Through this part a user reads a vacuum gauge's dial, and it also closes the glycol filling at the front. It lies on a rubber seal whose floor is 1.6 mm thick and should be squeezed by about a fifth; the seal's rim centres it at 52.4 mm diameter. From the case's flange to the inner face of the bezel is 3.8 mm. The bezel has a 44.5 mm opening and an inside corner of 2.1 mm radius, which starts at 50 mm diameter on that inner face. The tallest moving piece behind, the pointer's hub, ends 0.1 mm in front of the flange. The gauge sits on a chamber lid at a workbench, where it gets knocked, at -20 to +60 °C with resin vapour about. Annual quantity: 20,000.

The window must be clear and survive knocks, so I choose polycarbonate over glass or acrylic, which crack more easily. Its weakness is solvents: wiping resin off with a strong one may craze it, and that needs testing.

The stack sets the thickness. Of the 3.8 mm between flange and bezel, the squeezed seal takes 1.3 mm, which leaves 2.5 mm. The back then clears the pointer's hub by 1.2 mm.

The disc is 52.4 mm across at the back, to fit the seal's rim. Its front edge has a 1 mm chamfer. A square edge would strike the bezel's rounded corner before the face touched, and the seal would be squeezed too far.

It is injection moulded as a flat disc of even thickness, which keeps the view undistorted. The edge narrows by 0.1 mm in diameter towards the front as draft. The gate is at the edge, where the bezel hides its mark.

The part in build123d (millimetres):

```python
"""Window. Its back is at z = 0, 1.3 mm in front of the case's flange; +z is toward the user."""

from build123d import *

PANE_D, PANE_T = 52.4, 2.5


def turned(outline, axis=Axis.Z, mode=Mode.ADD, blends=(), radius=1):
    """Revolves an outline, closed to its axis, into the part being built; blends are the corners to round."""
    plane = Plane.YX if axis == Axis.X else Plane.XY if axis == Axis.Y else Plane.XZ
    ends = [(0, at) for d, at in (outline[-1], outline[0]) if d]
    with BuildSketch(plane) as half:
        Polygon(*[(d / 2, at) for d, at in outline], *ends, align=None)
        for d, at in blends:
            fillet(half.vertices().sort_by_distance((d / 2, at))[0], radius)
    revolve(half.sketch, axis, mode=mode)


with BuildPart() as window:
    turned([(PANE_D, 0), (PANE_D - 0.1, PANE_T)])
    chamfer(window.edges().sort_by(Axis.Z)[-1], 1)

result = window.part
```
